A servo motor hangs from this end housing, which also carries the shaft's front bearing: 880 N radially and 343 N toward the rear. With the machine's face as datum, it needs a 130 mm square face with M8 screws on a 145 mm circle and a 110 h7 pilot 6 mm high; a 40 x 7 mm lip seal starts 4.5 mm ahead, and a 52 x 15 mm bearing lies from 3 to 18 mm behind, clamped from the rear by an 80 mm plate with two M4 screws at 33 mm radius, which enter from the front through 7 x 1 mm bonded washers. The motor's body starts 12 mm behind with a 116 mm bore, four M6 threads at 65 mm radius (60° and quarter turns) and a 113 x 1.5 mm O-ring; coolant must stay out, and 20,000 are needed a year.

I die-cast it in A380 and turn only the fits, joint faces and O-ring groove, with 0.5 mm of stock on the machined faces. A 3.5 mm web joins the bearing hub to the pilot, stiffened by three hollow ribs that open to the front as pockets. The square plate is cored from behind to a 3.5 mm skin, leaving full depth at the M8 and M6 screws.

The bearing seat is 51.98 mm, tight because aluminium grows away from the steel ring when warm. It is 14.8 mm deep, so the 15 mm ring stands 0.2 mm proud and the plate clamps the ring, not the casting.

The spigot is 115.92 mm. Its O-ring groove has a 113.6 mm floor, leaving 1.2 mm for the 1.5 mm cord, a squeeze of 20%. The M6 heads sink 7 mm into the face, so the machine can seat flat over them.

The model, in build123d:

```python
"""Front flange."""

import math
from build123d import *

STOCK = 0.5  # on the machined faces of castings
DRAFT = 1
CORE_DRAFT = 2
CAST_FILLET = 0.8
LEAD_IN = 0.5
CLEAR = {3: 3.4, 4: 4.5, 5: 5.5, 6: 6.6}
FLANGE_W, FLANGE_T, FLANGE_CORNER = 130, 12, 18
MOUNT_PCD, MOUNT_HOLE = 145, 9
PILOT_D, PILOT_H, PILOT_RIM = 110, 6, 4
WEB_AT, WEB_T = 3.5, 3.5
WEB_BLEND = 6  # carries the web past the root of the pilot
BOSS_D, BOSS_AT = 48, 12
STEP_D, STEP_AT, STEP_BLEND = 52, 6.5, 2
POCKET_W, POCKET_IN, POCKET_OUT, POCKET_ANGLE, POCKET_CORNER = 15, 33.5, 50, 30, 1.3
POCKET_DEPTH, POCKET_WALL, BACK_POCKET_DEPTH, MOUNT_BOSS_D = 8, 2.5, 9, 15
FRONT_BOLT, FRONT_BOLT_R, FRONT_BOLT_ANGLE = 6, 65, 60
COUNTERBORE_D, COUNTERBORE_DEPTH = 12, 7
RETAINER_SCREW, RETAINER_SCREW_R = 4, 33
SPOTFACE_D, SPOTFACE_AT = 10, 4
FRONT_HUB_D, RETAINER_BOSS_D, RELIEF_D, RELIEF_AT, LAND_D = 60, 9, 46, 1, 36  # the circlip that holds the bearing on the shaft goes in from the front, opened, through the land
SEAL_D = 40
SEAL_FLOOR_AT = 4.5
REGISTER_D, SPIGOT_L, SPIGOT_BORE, SPIGOT_PLAY = 116, 6, 110, 0.08
SPIGOT_D = REGISTER_D - SPIGOT_PLAY
GROOVE_D, GROOVE_W, GROOVE_FROM = 113.6, 2, 2
BODY_D = 124
FRAME_AT = -FLANGE_T
FRONT_BEARING, FRONT_BEARING_AT = (25, 52, 15, 33.6), -3  # 6205
FRONT_SEAT_D = FRONT_BEARING[1] - 0.02  # M7, as aluminium grows away from the ring
RETAINER_AT, RETAINER_NIP = FRONT_BEARING_AT - FRONT_BEARING[2], 0.2  # the outer ring stands proud of its seat, so the narrowest one is clamped too


def polar(r, angle):
    return r * math.cos(math.radians(angle)), r * math.sin(math.radians(angle))


def circle_of(r, count, first=0):
    return [polar(r, first + 360 * k / count) for k in range(count)]


def lean(length, angle=DRAFT):
    return length * math.tan(math.radians(angle))


MOUNT_HOLES = circle_of(MOUNT_PCD / 2, 4, 45)
FRONT_BOLTS = circle_of(FRONT_BOLT_R, 4, FRONT_BOLT_ANGLE)
RETAINER_SCREWS = circle_of(RETAINER_SCREW_R, 2)


def outline(points, plane=Plane.XY):
    """A polygon; a third number rounds that corner."""
    with BuildSketch(plane) as shape:
        with BuildLine():
            Polyline(*[p[:2] for p in points], close=True)
        make_face()
        for x, y, radius in (p for p in points if len(p) == 3):
            fillet(shape.vertices().sort_by_distance((x, y, 0))[0], radius)
    return shape.sketch


def half_section(points):
    """Corners as (radius, z), to revolve about z."""
    return outline(points, Plane.XZ)


def discs(places, d, z=0):
    with BuildSketch(Plane.XY.offset(z)) as shape:
        with Locations(*places):
            Circle(d / 2)
    return shape.sketch


def annulus(outside, bore, z=0):
    with BuildSketch(Plane.XY.offset(z)) as shape:
        Circle(outside / 2)
        Circle(bore / 2, mode=Mode.SUBTRACT)
    return shape.sketch


def facing_rear(sketch):
    """The sketch's faces turned over, so that they extrude toward -z."""
    return [-face for face in sketch.faces()]


def corners(sketch):
    """The vertices at which a sketch's outline kinks."""
    found = []
    for wire in sketch.wires():
        edges = wire.order_edges()
        found += [a @ 1 for a, b in zip(edges, edges[1:] + edges[:1]) if abs((a % 1).dot(b % 0)) < 0.999]
    return [sketch.vertices().sort_by_distance(p)[0] for p in found]


def cored_pocket(mouth, depth, angle=DRAFT):
    with BuildPart() as pocket:
        extrude(mouth, depth)
        draft(pocket.faces().filter_by(Plane.XY, reverse=True), Plane(mouth), angle)
        fillet(pocket.edges().group_by(Axis.Z)[-1], CAST_FILLET)
    return pocket.part


def spigot_path(root, end):
    """The turned spigot, from its end face to the shoulder at root."""
    way = math.copysign(1, end - root)
    return [(SPIGOT_D / 2 - LEAD_IN, end), (SPIGOT_D / 2, end - way * LEAD_IN), (SPIGOT_D / 2, root)]


FLANGE_BACK_AT = RETAINER_AT + RETAINER_NIP
FLANGE_SWING = (FLANGE_W / 2 - FLANGE_CORNER) * math.sqrt(2) + FLANGE_CORNER
PILOT_PATH = [(PILOT_D / 2 - 2 * LEAD_IN, PILOT_H), (PILOT_D / 2, PILOT_H - 2 * LEAD_IN), (PILOT_D / 2, 0)]
SEAL_BORE_PATH = [(SEAL_D / 2 + LEAD_IN, BOSS_AT), (SEAL_D / 2, BOSS_AT - 2 * LEAD_IN), (SEAL_D / 2, SEAL_FLOOR_AT)]
FRONT_SEAT_PATH = [(FRONT_SEAT_D / 2 + LEAD_IN, FLANGE_BACK_AT), (FRONT_SEAT_D / 2, FLANGE_BACK_AT + LEAD_IN), (FRONT_SEAT_D / 2, FRONT_BEARING_AT)]


def flange_casting():
    back, under, shoulder = FLANGE_BACK_AT - STOCK, WEB_AT - WEB_T, FRONT_BEARING_AT - 0.6 * STOCK
    seat, seal, rim = FRONT_BEARING[1] / 2 - STOCK, SEAL_D / 2 - STOCK, PILOT_D / 2 - PILOT_RIM
    short, deep = lean(SPIGOT_L, CORE_DRAFT), lean(under - back, CORE_DRAFT)
    with BuildPart() as flange:
        with BuildSketch(Plane.XY.offset(STOCK), mode=Mode.PRIVATE) as plate:
            RectangleRounded(FLANGE_W, FLANGE_W, FLANGE_CORNER)
        extrude(facing_rear(plate.sketch), FLANGE_T + 2 * STOCK, taper=DRAFT)
        Hole(SPIGOT_BORE / 2)
        # pilot, web, seal boss, bearing hub and spigot
        revolve(half_section([
            (PILOT_D / 2 + STOCK + short, STOCK), (PILOT_D / 2 + STOCK, PILOT_H), (rim, PILOT_H), (rim - short, WEB_AT, CAST_FILLET),
            (STEP_D / 2 + short, WEB_AT, STEP_BLEND), (STEP_D / 2, STEP_AT, CAST_FILLET), (BOSS_D / 2 + short, STEP_AT, CAST_FILLET), (BOSS_D / 2, BOSS_AT, 2 * CAST_FILLET),
            (seal, BOSS_AT), (seal - short, SEAL_FLOOR_AT + STOCK), (LAND_D / 2, SEAL_FLOOR_AT + STOCK), (LAND_D / 2 + short, RELIEF_AT),
            (RELIEF_D / 2 - short, RELIEF_AT, CAST_FILLET), (RELIEF_D / 2, shoulder), (seat, shoulder), (seat + lean(shoulder - back), back),
            (FRONT_HUB_D / 2, back), (FRONT_HUB_D / 2 + deep, under, 2 * CAST_FILLET), (SPIGOT_BORE / 2 - deep, under, WEB_BLEND), (SPIGOT_BORE / 2, back),
            (SPIGOT_D / 2 + STOCK, back), (SPIGOT_D / 2 + STOCK + short, FRAME_AT - STOCK)]), Axis.Z)
        extrude(facing_rear(discs(RETAINER_SCREWS, RETAINER_BOSS_D, under)), under - back, taper=CORE_DRAFT)
        extrude(discs(RETAINER_SCREWS, RETAINER_BOSS_D, WEB_AT), SPOTFACE_AT + STOCK - WEB_AT, taper=5 * CORE_DRAFT)
        # three hollow ribs, open to the front as pockets
        with BuildSketch(Plane.XY.offset(under), mode=Mode.PRIVATE) as ribs:
            with PolarLocations((FRONT_HUB_D + SPIGOT_BORE) / 4, 3, POCKET_ANGLE):
                Rectangle((SPIGOT_BORE - FRONT_HUB_D) / 2 + 2 * POCKET_WALL, POCKET_W + 2 * POCKET_WALL)
        extrude(facing_rear(ribs.sketch), POCKET_DEPTH + POCKET_WALL - WEB_T, taper=CORE_DRAFT)
        with BuildSketch(Plane.XY.offset(WEB_AT), mode=Mode.PRIVATE) as pockets:
            with PolarLocations((POCKET_IN + POCKET_OUT) / 2, 3, POCKET_ANGLE):
                Rectangle(POCKET_IN, POCKET_W)
            add(annulus(2 * POCKET_OUT, 2 * POCKET_IN), mode=Mode.INTERSECT)
            fillet(corners(pockets.sketch_local), POCKET_CORNER)
        extrude(facing_rear(pockets.sketch), POCKET_DEPTH, taper=1.5 * CORE_DRAFT, mode=Mode.SUBTRACT)
        # the plate is cored from behind, between the seats of its screws
        with BuildSketch(Plane.XY.offset(FRAME_AT - STOCK), mode=Mode.PRIVATE) as cores:
            RectangleRounded(FLANGE_W - 2 * POCKET_WALL, FLANGE_W - 2 * POCKET_WALL, FLANGE_CORNER - POCKET_WALL)
            Circle(REGISTER_D / 2 + 1, mode=Mode.SUBTRACT)
            with Locations(*FRONT_BOLTS):
                Circle(COUNTERBORE_D / 2 + POCKET_WALL, mode=Mode.SUBTRACT)
            with PolarLocations(MOUNT_PCD / 2, 4, 45):
                Rectangle(2 * MOUNT_BOSS_D, POCKET_WALL, mode=Mode.SUBTRACT)
                SlotCenterPoint((MOUNT_BOSS_D, 0), (0, 0), MOUNT_BOSS_D, mode=Mode.SUBTRACT)
            fillet(corners(cores.sketch_local), POCKET_CORNER)
        add([cored_pocket(face, BACK_POCKET_DEPTH, CORE_DRAFT) for face in cores.sketch.faces()], mode=Mode.SUBTRACT)
        extrude(facing_rear(discs(RETAINER_SCREWS, CLEAR[RETAINER_SCREW] - STOCK / 2, SPOTFACE_AT + STOCK)), 4 * RETAINER_SCREW, taper=CORE_DRAFT, mode=Mode.SUBTRACT)
        extrude(discs(MOUNT_HOLES, MOUNT_HOLE - STOCK, FRAME_AT - STOCK), FLANGE_T + 2 * STOCK, taper=CORE_DRAFT, mode=Mode.SUBTRACT)
        extrude(facing_rear(discs(FRONT_BOLTS, COUNTERBORE_D - STOCK, STOCK)), COUNTERBORE_DEPTH, taper=CORE_DRAFT, mode=Mode.SUBTRACT)
    return flange.part


out, front, back = FLANGE_SWING + 1, BOSS_AT + 1, FLANGE_BACK_AT - 1
with BuildPart() as flange:
    add(flange_casting())
    revolve(half_section([*PILOT_PATH, (out, 0), (out, PILOT_H)]), Axis.Z, mode=Mode.SUBTRACT)
    revolve(half_section([*SEAL_BORE_PATH, (0, SEAL_FLOOR_AT), (0, front)]), Axis.Z, mode=Mode.SUBTRACT)
    revolve(half_section([(0, back), (0, FRONT_BEARING_AT), *FRONT_SEAT_PATH[::-1], *spigot_path(FRAME_AT, FLANGE_BACK_AT), (out, FRAME_AT), (out, back)]), Axis.Z, mode=Mode.SUBTRACT)
    extrude(annulus(BODY_D, GROOVE_D, FRAME_AT - GROOVE_FROM), -GROOVE_W, mode=Mode.SUBTRACT)
    with Locations(*MOUNT_HOLES):
        Hole(MOUNT_HOLE / 2)
    with Locations(*FRONT_BOLTS):
        CounterBoreHole(CLEAR[FRONT_BOLT] / 2, COUNTERBORE_D / 2, COUNTERBORE_DEPTH)
    with Locations(*[(x, y, SPOTFACE_AT + STOCK) for x, y in RETAINER_SCREWS]):
        CounterBoreHole(CLEAR[RETAINER_SCREW] / 2, SPOTFACE_D / 2, STOCK)

result = flange.part
```
